Two hydraulic rods push up the moving stage of a stacker's mast, and two chain sheaves hang from the same part. Design that part. Datum: its middle and underside.
- Rods: 25 mm, at 371 to each side, pushing up from below, with M12 threads in their ends.
- Sheaves: centred at 190 to each side, each pulling down 14.7 kN through two hangers that hold to the underside.
- Two mast rails, with their backs at 304.5, also hold to the underside.
- A fixed cover edge stands 67 in front of the centreline. People can reach it, so at least 25 must stay free when this part passes.
- Total width of the mast's space: 820.
- 400 a year.

Between the sheaves the bending moment is constant: 14.7 kN x (371 - 190) mm = 2.66 kNm. A solid bar 80 wide and 40 high has 21,300 mm³, so it sees 125 MPa in S355. That ignores any help from the rails.

The finger gap limits the width: half of it can be 67 - 25 = 42 at most, so 80 passes. The height of 40 then gives the strength. A hollow section would save mass, but the rods' screws would need spacers inside, and hangers and rails would be welded to a thin wall.

The bar is sawn to 800, which leaves 29 beyond each rod's centre. The only machining is two plain 13.5 holes at ±371 for M12 screws from above. They lie at the ends, where the moment is zero.

The model, in build123d:

```python
"""Crossbar."""

from functools import cache
from build123d import *

CLEAR = {3: 3.4, 4: 4.5, 5: 5.5, 6: 6.6, 8: 9, 10: 11, 12: 13.5, 16: 17.5}  # ISO 273
CROSSBAR_L = 800
CROSSBAR_W = 80
CROSSBAR_T = 40
RAM_X = 371
ON_BASE = (Align.CENTER, Align.CENTER, Align.MIN)
SIDES = (-1, 1)


def grid(w, h, x=0, y=0):
    return [(x + i * w / 2, y + j * h / 2) for i in SIDES for j in (SIDES if h else (0,))]


def drill(places, d, depth=20):
    """Holes along the z axes of the places, as far to both sides."""
    with Locations(*places):
        Cylinder(d / 2, 2 * depth, mode=Mode.SUBTRACT)


def on(place, points, z=0, flip=False):
    return [place * Pos(x, y, z) * Rot(180 * flip, 0, 0) for x, y in points]


HOME = Pos(0, 0, 0)


@cache
def make_crossbar():
    with BuildPart() as bar:
        Box(CROSSBAR_L, CROSSBAR_W, CROSSBAR_T, align=ON_BASE)
        drill(on(HOME, grid(2 * RAM_X, 0)), CLEAR[12], CROSSBAR_T + 5)
    return bar.part


result = make_crossbar()
```
